Cables and air hoses climb the outside of a machine's right upright to its bridge. A duct must hide and protect them, and come off for service.

- Heights are from the bench, widths from the upright's outer face.
- The upright is 12.7 mm thick and 122 mm deep, before its paint. Its top is at 668 mm. Above 385 mm its front edge leans forward; above 490 mm its rear edge leans back.
- M4 threads lie in the middle of its edges: front at 184 and 365 mm, rear at 184, 320 and 470 mm. The one at 320 mm also holds a hose clip.
- Cable cleats stand out 10.5 mm.
- The base's side, with which the duct must be flush, is at 12.3 mm. It is open above 149.7 mm, where the cables come in. The opening reaches 1.5 mm past the upright's front and rear lines.
- Above 411 mm a filler stands 1.5 mm in front of the upright's front line.
- 300 a year, in the machine's white.

The room decides the sheet. From the upright to the flush outer face there is 12.3 mm, and the cleats take 10.5 mm. Steel of 1.21 mm leaves 0.6 mm between them; 1.9 mm sheet would not fit.

The duct is a U, 122.5 mm wide inside, whose flanges lie over the front and rear edges of the upright. The screws go through them into those edges, and the outer face stays plain. In front, the sheet leaves 0.3 mm to the filler, before painting.

The 0.5 mm over the upright's depth is for paint. Some 0.07 mm lies on each of the four meeting faces, so a duct 122 mm wide would be 0.3 mm too tight to slip on. This one keeps 0.2 mm of play, which the screws pull shut.

Paint uses up the gap in front as well, and the rear flange would run 0.2 mm into the end of the base's opening. The designers of the filler and the base are therefore asked to set the filler's rear face and both ends of the opening 0.5 mm further off. That leaves the painted duct some 0.3 mm or more at each of them.

Where the upright begins to lean, a flange over its edge would collide with it. Both flanges are therefore cut back to the upright's outer face, from 379 mm up in front and from 484 mm behind. The lower end starts at 150 mm, inside the base's opening, so that no cable shows. A tab folded from the outer wall closes the top.

Laser and press brake make it without special tools, which suits 300 a year. It is powder coated.

CAD program (CadQuery, mm):

```python
"""Right duct. x runs from the machine's middle, with the upright's outer face at 342.7; y runs back from the base's front, z up from the bench."""

import cadquery as cq

SKIN = 1.21
PLATE = 12.7
PLAY = 0.5  # over the upright's depth, for the paint on both
CLEARANCE = {3: 3.4, 4: 4.5, 5: 5.5, 6: 6.6, 8: 9}

BASE_HALF = 355
CORE = 330
POST_Y = (560, 682)
POST_Z = (50, 668)
POST_KNEE = 385
POST_HEEL = 490
DUCT_Z = 150
DUCT_FRONT_FIX = [(CORE + PLATE / 2, z) for z in (184, 365)]  # right side
DUCT_REAR_FIX = [(CORE + PLATE / 2, z) for z in (184, 470)]
DUCT_CLIP_FIX = [(CORE + PLATE / 2, 320)]  # behind the right duct


def block(xs, ys, zs):
    """A box over spans of x, y and z."""
    size = [b - a for a, b in (xs, ys, zs)]
    return cq.Workplane("XY").box(*size, centered=False).translate((xs[0], ys[0], zs[0]))


front, rear, top = POST_Y[0] - SKIN, POST_Y[1] + PLAY + SKIN, POST_Z[1]
inner = BASE_HALF - SKIN
lip = CORE + PLATE + 0.3

# Channel, open towards the upright
channel = (
    block((CORE + 0.5, BASE_HALF), (front, rear), (DUCT_Z, top - 3))
    .edges("|Z and >X")
    .fillet(2 * SKIN)
    .cut(
        block((CORE + 0.5, inner), (POST_Y[0], rear - SKIN), (DUCT_Z, top - 3))
        .edges("|Z and >X")
        .fillet(SKIN)
    )
)

# Top flange, folded over from the outer wall
lid_y = (front + 2.5, rear - 2.5)
lid = (
    block((lip, BASE_HALF), lid_y, (top - 3, top))
    .edges("|Y and >X and >Z")
    .fillet(2 * SKIN)
    .cut(
        block((lip, inner), lid_y, (top - 3, top - SKIN))
        .edges("|Y and >X and >Z")
        .fillet(SKIN)
    )
)

# Screw holes
front_holes = (
    cq.Workplane("XZ", origin=(0, POST_Y[0], 0))
    .pushPoints(DUCT_FRONT_FIX)
    .circle(CLEARANCE[4] / 2)
    .extrude(SKIN)
)
rear_holes = (
    cq.Workplane("XZ", origin=(0, rear, 0))
    .pushPoints(DUCT_REAR_FIX + DUCT_CLIP_FIX)
    .circle(CLEARANCE[4] / 2)
    .extrude(SKIN)
)

result = (
    channel.union(lid)
    .cut(block((CORE, lip), (front, POST_Y[0]), (POST_KNEE - 6, top)))
    .cut(block((CORE, lip), (POST_Y[1], rear), (POST_HEEL - 6, top)))
    .cut(front_holes)
    .cut(rear_holes)
)
```
